A small pad sits between a plastic plate in a server bezel and the front edge of a steel tab on the server. It stops the latched bezel from rattling and starts it outwards when the latch lets go.

Take the pad's middle on the plate as datum. The tab's edge is 1.5 mm thick, crosses the pad's middle and may lie 1 mm off to either side. Along the edge there is 4.3 mm of room between a wall and an opening.

The gap from plate to tab is 2.7 mm when latched and 2.3 mm when the bezel is pushed fully home. Each pad should press with about 3 N when latched and follow the tab for at least 1 mm on release. It has to stay on the plate when the bezel is off. Room air, 5 to 35 °C. Four go in each bezel: 120,000 a year.

Firm self-adhesive foam gives spring and fixing in one piece, and can be kiss-cut from strip on a steel-rule die.

The pad is 4 mm thick. In the 2.7 mm gap it is squeezed by 1.3 mm, a third of its height, and it can follow the tab by the same amount on release. Pushed home it still keeps 2.3 mm.

It is 4 mm wide, to drop into the 4.3 mm space. The 6 mm length covers the tab's edge wherever it lies: 1.5 mm plus 1 mm each way needs 3.5 mm. Corners are rounded to 0.5 mm.

The 3 N depends on the foam grade and needs a test, as does how well it recovers after long squeezing.

CAD program (FreeCAD, mm):

```python
"""Cushion. Bears on the steel tab's edge: it holds the bezel against its latches, and pushes it off when they let go."""

import FreeCAD as App
import Part
from FreeCAD import Vector

EDGE_R = 0.5
CUSHION_L, CUSHION_T = 6, 4  # firm foam, which the tab's edge squeezes by a third, with about 3 N

block = Part.makeBox(
    CUSHION_L, CUSHION_T, CUSHION_T, Vector(-CUSHION_L / 2, -CUSHION_T / 2, 0)
)
upright_edges = [
    e for e in block.Edges if abs(e.Vertexes[0].Z - e.Vertexes[1].Z) > CUSHION_T / 2
]
cushion = block.makeFillet(EDGE_R, upright_edges)

result = cushion
Part.show(result)
```
